One phase of a 250 A, 400 V change-over switch has to be led from its terminal up to the load cable. Heights count from the terminal's M8 bolt. An M4 screw for a sensing lead is wanted at 30 mm, an M6 screw into an insulator at 126 mm and the cable's M8 bolt at 172 mm, all on one straight line and one plane. The switch's housing begins 14 mm below the terminal bolt. Neighbouring conductors, 20 mm wide, run 35 mm away on either side, and at least 8 mm of air must remain. A fault may send 8 kA through for 1 s. Production is 600 a year.

All four joints lie in one plane, so a flat bar without bends does the job. It is laser cut from 5 mm ETP copper, and only the M4 hole is tapped, which gives seven turns of thread.

The bar is 20 mm wide and 195 mm long. That leaves 15 mm of air to each neighbour, and the lower end stops 3 mm above the housing.

The weakest section is at the 6.6 mm insulator hole, where all the current still passes: 13.4 x 5 = 67 mm². At 250 A that is 3.7 A/mm², and the whole bar loses about 2 W. At 8 kA this section warms by about 90 K in a second.

The M8 holes are 9 mm, 11 and 12 mm from the ends. Corners are rounded to 1 mm.

CAD program (build123d, mm):

```python
"""Short bar. The origin is in the front face, at the middle of the lower end, 11 mm below the terminal's bolt; y points up."""

from build123d import *

SWITCH_Z = 335
BAR_W = 20
BAR_T = 5
BOLT_HOLE = 9
TERMINAL_HOLE = 65
BAR_TOPS, BAR_BOLT, BAR_SUPPORT, BAR_FOOT, SENSE_Z = (584, 614, 644), 12, 58, 389, 430


def rectangles(width, height, at=((0, 0),), radius=0, turn=0):
    with BuildSketch(mode=Mode.PRIVATE) as sketch, Locations(*at):
        RectangleRounded(width, height, radius, turn) if radius else Rectangle(width, height, turn)
    return sketch.sketch


def pad(sketch, start, end, on=Plane.XY, taper=0, mode=Mode.ADD):
    """Extrudes a sketch on a plane, from one height over it to another; taper narrows it on the way."""
    way = on.z_dir if end > start else -on.z_dir
    faces = [on.offset(start) * face for face in sketch.faces()]
    extrude([f if f.normal_at().dot(way) > 0 else -f for f in faces], abs(end - start), taper=taper, mode=mode)


top = BAR_TOPS[0]

with BuildPart() as bar:
    pad(rectangles(BAR_W, top - BAR_FOOT, [(0, (top - BAR_FOOT) / 2)], 1), -BAR_T, 0)
    for d, z in ((BOLT_HOLE, SWITCH_Z + TERMINAL_HOLE), (4, SENSE_Z), (6.6, top - BAR_SUPPORT), (BOLT_HOLE, top - BAR_BOLT)):
        with Locations((0, z - BAR_FOOT)):
            Hole(d / 2)

result = bar.part
```
